Please design the fixed hook that our chamber door's roller latch pulls against. We build 60 machines a year with one each.

All sizes are from the latch lever's pivot with the door fully seated; "behind" means toward the cabinet. The hook mounts on the left edge of the chamber flange, 18 mm left of the pivot, where a strip from 66 to 88 mm behind is free. The door lies 36 to 66 mm behind and reaches 20.5 mm left.

The lever swings a 12 mm roller, 6 mm wide, on a 32 mm radius. At dead centre it points left and 25 degrees forward. At that moment the door stands 1.2 mm forward of its seat and presses its seal by 0.2 mm. This pushes the door outward at the latch with about 610 N: 0.7 N/mm on 1744 mm of seal, half of it here. Air pressure then seats the door, and the roller should come free. The hook's depth must be adjustable by 0.75 mm each way.

The hook's face is square to the roller's arm at dead centre, so the lever passes over centre there and stays shut. The face reaches 7 mm beyond the point of contact. When the air pulls the door in by 1.2 mm, the roller leaves it.

The rest of the shape keeps clear of moving parts. The foot starts 1 mm behind the door's inner face, because the door overhangs the flange by 2.5 mm. The arm passes the door's edge at 3.5 mm, then steps out to leave 1.5 mm round the roller's 38 mm sweep. The radius between foot and arm is 4 mm, against 5.5 mm at the other inside corners: with the hook set fully forward, 5.5 mm would foul the seated door's rear edge by 0.1 mm, and 4 mm leaves 0.2 mm.

That makes the post 8.5 mm thick and 32 mm tall. The 610 N becomes 610 / sin 25° = 1.4 kN square to the hook. With a 39 mm arm it bends the post at about 150 MPa, which C45 carries well. The outline is milled from flat bar and blackened.

Two M6 screws sit in 7.5 mm holes, which gives the 0.75 mm of setting. Their heads are sunk in 12 mm counterbores. The 1.4 kN acts 88 mm from the foot's rear edge and the screws only 10 mm from it, so each screw is pulled with about 6.3 kN. Stainless A2-70 screws clamp with only about 6 kN, and the foot would rock at each closing. The screws are therefore zinc-plated steel of class 8.8, tightened to 10 N m, which gives about 9 kN each.

The part in FreeCAD (millimetres):

```python
"""Latch keeper. About the lever's pivot. The hook's face is square to the lever's nose at dead centre."""

import math
import FreeCAD as App
import Part
from FreeCAD import Vector

RIGHT = Vector(1, 0, 0)
LEFT = Vector(-1, 0, 0)


def polar(radius, angle, centre=(0, 0)):
    return centre[0] + radius * math.cos(math.radians(angle)), centre[1] + radius * math.sin(math.radians(angle))


AXIS_Z = 972  # centre of chamber, door and viewport
FLANGE_W = 540
SEAL_Y = -22  # the flange's face
DOOR_T = 30
DOOR_Y = SEAL_Y - DOOR_T
CORD = 6
GROOVE_DEEP = 4.6
ROOT_R = 5.5  # the keeper's inside corners, but for the foot's
FOOT_R = 4  # between foot and arm, clear of the door's rear edge
EDGE_Y = SEAL_Y / 2  # screws in the flange's edges
LATCH_X = -252
LATCH_BAND = 32
LATCH_RISE = 36
NOSE_L = 32
DEAD_ANGLE = 205
ROLLER_D = 12
LATCH_SQUEEZE = 0.2  # the hand presses the seal so far, with about 40 N; the vacuum does the rest
LATCH_SLACK = CORD - GROOVE_DEEP - LATCH_SQUEEZE  # under vacuum the roller stands off its hook
HOOK_L, HOOK_T = 7, 8  # past the roller's touch
KEEPER_X = -300
KEEPER_HOLE, KEEPER_COUNTERBORE = 7.5, 12  # it is set by up to 0.75 each way until the latch presses the seal
KEEPER_CLEAR, KEEPER_KNEE, KEEPER_WAIST = 6, 40, 22  # it stands clear of the door's edge and of the roller
LATCH_AT = Vector(LATCH_X, DOOR_Y - LATCH_RISE, AXIS_Z)
KEEPER_SCREWS = [Vector(-FLANGE_W / 2 - 18, EDGE_Y, AXIS_Z + z) for z in (-8, 8)]  # M6, class 8.8


def outline(points, z):
    """A closed face at height z through corners (u, v) or (u, v, radius)."""
    corners = [Vector(point[0], point[1], z) for point in points]
    runs = []  # each corner's points: the corner itself, or its arc's start, middle and end
    for i, point in enumerate(points):
        corner = corners[i]
        if len(point) == 2:
            runs.append([corner])
            continue
        radius = point[2]
        back = (corners[i - 1] - corner).normalize()
        ahead = (corners[(i + 1) % len(corners)] - corner).normalize()
        half = back.getAngle(ahead) / 2
        reach = radius / math.tan(half)
        middle = corner + (back + ahead).normalize() * (radius / math.sin(half) - radius)
        runs.append([corner + back * reach, middle, corner + ahead * reach])
    edges = []
    for i, run in enumerate(runs):
        edges.append(Part.LineSegment(runs[i - 1][-1], run[0]).toShape())
        if len(run) == 3:
            edges.append(Part.Arc(*run).toShape())
    return Part.Face(Part.Wire(edges))


def prism(points, start, end):
    return outline(points, start).extrude(Vector(0, 0, end - start))


outer, foot, post = KEEPER_X - LATCH_X, -FLANGE_W / 2 - LATCH_X, -NOSE_L - ROLLER_D / 2 - 1.5
end, step = -1 - LATCH_AT.y, SEAL_Y + 1 - LATCH_AT.y
touch = polar(NOSE_L + ROLLER_D / 2, DEAD_ANGLE, (0, -LATCH_SLACK))
tip = polar(HOOK_L, DEAD_ANGLE + 90, touch)
root = polar((touch[0] - post) / math.sin(math.radians(DEAD_ANGLE - 180)), DEAD_ANGLE - 90, touch)
keeper = prism([(outer, end), (foot, end), (foot, step), (foot - KEEPER_CLEAR, step, FOOT_R), (foot - KEEPER_CLEAR, KEEPER_KNEE), (post, KEEPER_WAIST, ROOT_R),
                (*root, ROOT_R), tip, (tip[0], tip[1] - HOOK_T, 2), (outer, tip[1] - HOOK_T, HOOK_T)], -LATCH_BAND / 2, LATCH_BAND / 2)
for screw in KEEPER_SCREWS:
    seat = screw - LATCH_AT  # under the screw's head
    keeper = keeper.cut(Part.makeCylinder(KEEPER_HOLE / 2, 20, seat, RIGHT))
    keeper = keeper.cut(Part.makeCylinder(KEEPER_COUNTERBORE / 2, 20, seat, LEFT))

result = keeper
Part.show(result)
```
